Design the upright wall of a steam steriliser's chamber, 300 a year. Datum: its lower edge, on the axis. A dished bottom of 400 mm bore is welded on there, and a collar of the same bore 420 mm higher. Six pipe sockets with 16 mm spigots are welded into the wall, 382 mm up. Seen from above and counted anticlockwise from the right, they stand at 55, 75, 90, 108, 177.5 and 225°. Cooling tube is soldered round the outside from 15 to 325 mm up. Baskets 373 mm wide stand inside, and a fan drives gas past them to the cooled wall. The design pressure is 2.9 bar with steam at up to 140 °C, and the water test is at 4.35 bar. Each cycle also draws a vacuum. The inside touches steam and spilt culture media, and is rinsed by hand.

Pressure asks little of this wall. At 3 mm the hoop stress is 0.29 × 200 / 3 = 19 MPa, and about 2.5 times that, 48 MPa, at the edge of a port. Thinner sheet would hold, but six sockets are welded into it and cooling tube is soldered on, and 3 mm stands that heat with less distortion.

It is cut flat by laser with its ports, rolled to 400 mm bore and closed by one butt weld. No tooling is needed for 300 a year. The seam belongs in the wide arc between the ports at 225° and 55°, away from the socket welds. The material is 316 stainless for hot steam and media, polished so that it rinses clean.

The ports are 16.2 mm, which lets the 16 mm spigots drop in for welding. All sit at one height, above the cooling tube. The bore leaves 13.5 mm round the baskets for the fan's gas.

CAD program (FreeCAD, mm):

```python
"""Shell."""

import math

import FreeCAD as App
import Part
from FreeCAD import Vector

BORE_R, WALL, SHELL_H = 200, 3, 420
COLLAR_Z = 730
SHELL_Z = COLLAR_Z - SHELL_H
PORT_Z = 692
PORT_D = 16.2
PORTS = dict(air=55, pressure=75, exhaust=90, safety=108, steam=177.5, gauge=225)  # degrees


def polar(r, angle, z=0):
    return Vector(r * math.cos(math.radians(angle)), r * math.sin(math.radians(angle)), z)


def bore(shape, d, *places, along, length=30):
    """Cuts holes that are centred on the places."""
    return shape.cut([Part.makeCylinder(d / 2, length, p - along * (length / 2), along) for p in places])


def tube(outside, inside, length):
    return Part.makeCylinder(outside / 2, length).cut(Part.makeCylinder(inside / 2, length))


result = tube(2 * (BORE_R + WALL), 2 * BORE_R, SHELL_H)
for angle in PORTS.values():
    result = bore(result, PORT_D, polar(BORE_R, angle, PORT_Z - SHELL_Z), along=polar(1, angle))

Part.show(result)
```
